A patient's shoe is held on an exoskeleton's footplate by a strap over the toes. The strap is drawn tight with a ratchet, and the patient may not feel it press. Design the cushion between strap and shoe.

- Datum: the middle of the footplate's thickness, on the sole's centre line.
- The 25 mm wide, 2 mm thick webbing comes up from the inner side at 45°, bends over on a 25 mm radius about 34 mm short of the centre line and runs level, 76 mm up. It ends 12 mm past the centre line.
- From there a hard toothed strap goes on and falls away on the outer side, from about 34 mm out.
- A buckle is riveted to the webbing on the centre line, with rivet heads underneath.
- The cushion is fixed to the webbing only.
- 120 a year.

The strap system is narrow and partly hard, so the cushion has to be wider than the webbing that holds it, and reach past its end. It is foam, cut flat and glued under the strap. Foam this thin follows the bend by itself, so no moulded shape is needed.

It is 47 mm wide against the webbing's 25, so 11 mm of foam stands out on each side. Nothing stiff backs these margins, so they carry little of the pull, and most of it still presses through the webbing's 25 mm. What they do is keep the webbing's edges off the shoe. So the foam alone does not make an overtight strap safe on a foot that cannot feel it: whoever works the ratchet stops as soon as the shoe is held, and the skin under the strap is checked for red marks after each use. At 8 mm thick it buries the rivet heads under the buckle.

Lengthwise it is symmetric about the centre line, about 112 mm along its middle, though the webbing stops 12 mm past that line. The free half reaches on under the toothed strap and round the outer bend, where that strap's hard back and edges would otherwise lie on the shoe; its teeth face up. Because that half is not glued, the toothed strap can slide over it as the ratchet draws it in.

The model, in FreeCAD:

```python
"""Toe pad. Origin at the brief's datum; x across the foot, y up, z along the foot."""

import math
import FreeCAD as App
import Part
from FreeCAD import Vector

FOOT_STRAP_H = (112, 76)
LINER_T = 8
PAD_W = 47
STRAP_T = 2

FOOT_CROWN = 34
BEND_R = 25


def foot_pad_line(height, gap):
    """Lines and arcs from +x to -x, gap inside the middle of the foot strap."""
    z = -PAD_W / 2
    slope = math.radians(45)
    radius = BEND_R - gap
    cx, cy = FOOT_CROWN - BEND_R * math.tan(slope / 2), height - BEND_R

    half = [Vector(FOOT_CROWN + 19 - gap * math.cos(slope), height - 19 - gap * math.sin(slope), z)]
    for angle in (slope, 1.5 * slope, 2 * slope):
        half.append(Vector(cx + radius * math.cos(angle), cy + radius * math.sin(angle), z))
    p = half + [Vector(-v.x, v.y, v.z) for v in reversed(half)]

    return [
        Part.makeLine(p[0], p[1]),
        Part.Arc(p[1], p[2], p[3]).toShape(),
        Part.makeLine(p[3], p[4]),
        Part.Arc(p[4], p[5], p[6]).toShape(),
        Part.makeLine(p[6], p[7]),
    ], p[0], p[7]


def make_toe_pad():
    middle = (STRAP_T + LINER_T) / 2
    outer, outer_start, outer_end = foot_pad_line(FOOT_STRAP_H[1], middle - LINER_T / 2)
    inner, inner_start, inner_end = foot_pad_line(FOOT_STRAP_H[1], middle + LINER_T / 2)
    section = Part.Wire([
        *outer,
        Part.makeLine(outer_end, inner_end),
        *reversed(inner),
        Part.makeLine(inner_start, outer_start),
    ])
    return Part.Face(section).extrude(Vector(0, 0, PAD_W))


result = make_toe_pad()
Part.show(result)
```
